This is the back of a barbecue lid thermometer's head. Heights count from the lid's surface, radii from the axis.

- Rests on the cover's inturned rim: top face at 0.5 mm, usable from radius 36 to 37.
- Carries a threaded bushing, 8 mm thick with a 13 mm collar whose underside lies at 2.1 mm. A nut pulls it down with up to 1,560 N.
- The middle must clear a dome of 600 mm radius. If it sinks more than 1.5 mm, the pointer's hub fouls the dial.
- Carries the dial's 0.5 mm brim (outer radius 30.2) and a gasket out to radius 33.5, both at 6.6 mm. The gasket seals at radius 30.9 and presses with about 250 N; a hand adds 150 N.
- The dial's dish has its underside at 5.1 mm; its wall, radius 26.9 at 5.6 mm, leans out 30°. A 1.7 mm notch in the brim, centred at radius 29.4 at 6 o'clock, must set its angle.
- Heat must not build pressure inside.
- Outdoors, -20 to 250 °C. 100,000 a year.

Stainless 304 sheet, 0.8 mm, drawn in a press: it resists rain and heat and can be welded to the bushing.

The underside of the middle stands at 1.3 mm. A 600 mm dome needs 1.05 mm, so the rim seats first. An overtightened nut lands the middle on the lid after 1.3 mm, short of the 1.5 mm at which the hub would touch.

From the middle a cone rises to a floor at 4.8 mm, 0.3 mm under the dial. The cone and the deep outer wall carry the nut's pull to a flat flange of 37 mm radius on the cover's rim. How far the case bends and sets needs a test.

The cup's wall leans 30° like the dial's and centres it with about 0.16 mm of clearance. The ledge is flat for the seal. A peg 1.6 mm across is half sheared from it, 0.45 mm high, so it stays below the brim's face. A 1.2 mm vent at 6 o'clock faces the lid, out of the rain.

The part in CadQuery (millimetres):

```python
"""Case."""

from math import radians, tan
import cadquery as cq

SHEET = 0.5  # bezel and dial
WINDOW_Z = 12
GLASS_T = 2
GLASS_Z = WINDOW_Z - SHEET - GLASS_T
GASKET_T, SQUEEZE = 3.6, 0.7  # free height over the beads, and what the rolled rim takes off it: 250 N at 40 Shore A
LEDGE_Z = GLASS_Z - GASKET_T + SQUEEZE
FLARE = 30  # degrees that its wall leans out
PEG_D, PEG_H, PEG_R = 1.6, 0.45, 29.5  # a peg, half sheared from the ledge, keys it by a notch in the brim
CASE_T = 0.8  # also the inside radius of its bends
WELL_Z = 1.3  # the rim seats first, on domes down to R500; an overtight nut lands this face on the lid while the pointer is still free
WELL_R, CONE_R, FLOOR_Z, CONE_BEND = 7, 17, 4.8, 20
CUP_R = 26.6  # centres the dial
LEDGE_R, FOOT_R, FLANGE_R = 34.3, 35.3, 37  # its flange lies flat on the rolled rim
WELL_TOP, FLANGE_Z = WELL_Z + CASE_T, SHEET + CASE_T
VENT_D, VENT_R = 1.2, 23  # lets the head breathe and drain, out of the rain
THREAD = 8
CASE_HOLE = THREAD + 0.1


def flared(r, z, top):
    return r + (top - z) * tan(radians(FLARE)), top


CASE_FACE = ([(0, WELL_TOP), (WELL_R, WELL_TOP), (CONE_R, FLOOR_Z), (CUP_R, FLOOR_Z), flared(CUP_R, FLOOR_Z, LEDGE_Z),
              (LEDGE_R, LEDGE_Z), (FOOT_R, FLANGE_Z), (FLANGE_R, FLANGE_Z)],
             [2 * CASE_T, CONE_BEND, CASE_T, 2 * CASE_T, 2 * CASE_T, CASE_T])


def pressing(corners, radii, thickness=SHEET):
    """A round piece of sheet under the given face."""
    points = [cq.Vector(r, z) for r, z in corners]
    runs = [(b - a).normalized() for a, b in zip(points, points[1:])]
    unders = [cq.Vector(run.y, -run.x) * thickness for run in runs]  # from the face to the underside

    # where each bend starts and ends on the face
    bends = []
    for corner, radius, run, onward in zip(points[1:-1], radii, runs, runs[1:]):
        setback = radius * tan(run.getAngle(onward) / 2)
        bends.append((corner - run * setback, corner + onward * setback))

    # out along the face
    profile = cq.Workplane("XZ").moveTo(points[0].x, points[0].y)
    for start, end in bends:
        profile = profile.lineTo(start.x, start.y).tangentArcPoint((end.x, end.y), relative=False)
    profile = profile.lineTo(points[-1].x, points[-1].y)

    # and back along the underside
    rim = points[-1] + unders[-1]
    profile = profile.lineTo(rim.x, rim.y)
    for i in reversed(range(len(bends))):
        start, end = bends[i][0] + unders[i], bends[i][1] + unders[i + 1]
        profile = profile.lineTo(end.x, end.y).tangentArcPoint((start.x, start.y), relative=False)
    middle = points[0] + unders[0]
    return profile.lineTo(middle.x, middle.y).close().revolve(360, (0, 0, 0), (0, 1, 0))


def peg(z):
    """The dial's peg on the upper face of the ledge, or the pit that it leaves in the lower one."""
    return cq.Workplane("XY", origin=(0, -PEG_R, z)).circle(PEG_D / 2).extrude(PEG_H)


case = (
    pressing(*CASE_FACE, CASE_T)
    .union(peg(LEDGE_Z))
    .cut(peg(LEDGE_Z - CASE_T))
    .copyWorkplane(cq.Workplane("XY", origin=(0, 0, LEDGE_Z)))
    .moveTo(0, 0)
    .hole(CASE_HOLE)
    .moveTo(0, -VENT_R)
    .hole(VENT_D)
)

result = case
```
